This removable panel closes the inboard rear side of a vehicle's equipment box against rain, though not tightly: the box drains at the panels' feet, and what it holds is sealed by itself. Measured rearward from its joint with the front panel and up from the box floor, it reaches to the tail panel at 611 mm and to a deck whose underside is at 215 mm. The frame takes M6 screws at 45 and 216 mm (heights 20 and 192) and at 337 and 595 mm (heights 20 and 181), and a steel flange lies behind the panel from 8 to 238 mm, at heights 178 to 210. A fixed plate stands only 1.5 mm outside the panel between 368 and 556 mm, up to 151 mm high, so the panel must go in from above; it also carries an M12 breather plug in its upper half, and 400 a year are needed.

With 1.5 mm beside the fixed plate, nothing may stand out from the panel there. It is therefore a flat sheet with no folded edges, slid down from above and held by eight screws, all clear of that plate.

I use 2 mm 5052 aluminium, laser-cut and powder coated: the steel frame gives the stiffness, and aluminium weighs a third as much as steel. The sheet is 610.3 x 220.5 mm. It stops 0.5 mm short of the joint line and 0.2 mm short of the tail panel. The top is 0.5 mm under the deck, so the deck does not rest on it. The foot hangs 6 mm below the floor's top, so water runs off outside the box.

The 12.3 mm breather hole sits 128 mm along and 163 mm up. That is high in the box, yet its nut still clears the steel flange.

The part in CadQuery (millimetres):

```python
"""Inner rear panel. y runs rearward from the middle of the box, so the joint with the front panel lies at y = 87; z = 0 is the top of the box floor."""

import cadquery as cq

CLEAR = {3: 3.4, 4: 4.5, 5: 5.5, 6: 6.6, 8: 9, 10: 11, 12: 13}  # ISO 273
BOX_END = 700
SKIN = 2
PANEL_TOP = 214.5
PANEL_FOOT = -6
SEAM_Y = 87
TOP_ROW = 181
LOW_ROW = 20
DOUBLER_ROW = 192
BULKHEAD_Y = (63, 424, 682)
MOUNT_Y = (132, 303)
REAR_SCREWS = [(y, h) for y in BULKHEAD_Y[1:] for h in (TOP_ROW, LOW_ROW)] + [(y, h) for y in MOUNT_Y for h in (DOUBLER_ROW, LOW_ROW)]
BREATHER_AT = (215, 163)


def span(wp, a0, a1, b0, b1):
    """A rectangle on a workplane, by its edges."""
    return wp.moveTo((a0 + a1) / 2, (b0 + b1) / 2).rect(abs(a1 - a0), abs(b1 - b0))


panel = (
    span(cq.Workplane("YZ"), SEAM_Y + 0.5, BOX_END - SKIN - 0.2, PANEL_FOOT, PANEL_TOP)
    .extrude(SKIN / 2, both=True)
    .edges("|X")
    .fillet(1)
)

result = (
    panel.faces(">X")
    .workplane(origin=(0, 0, 0))
    .pushPoints(REAR_SCREWS)
    .hole(CLEAR[6])
    .pushPoints([BREATHER_AT])
    .hole(12.3)
)
```
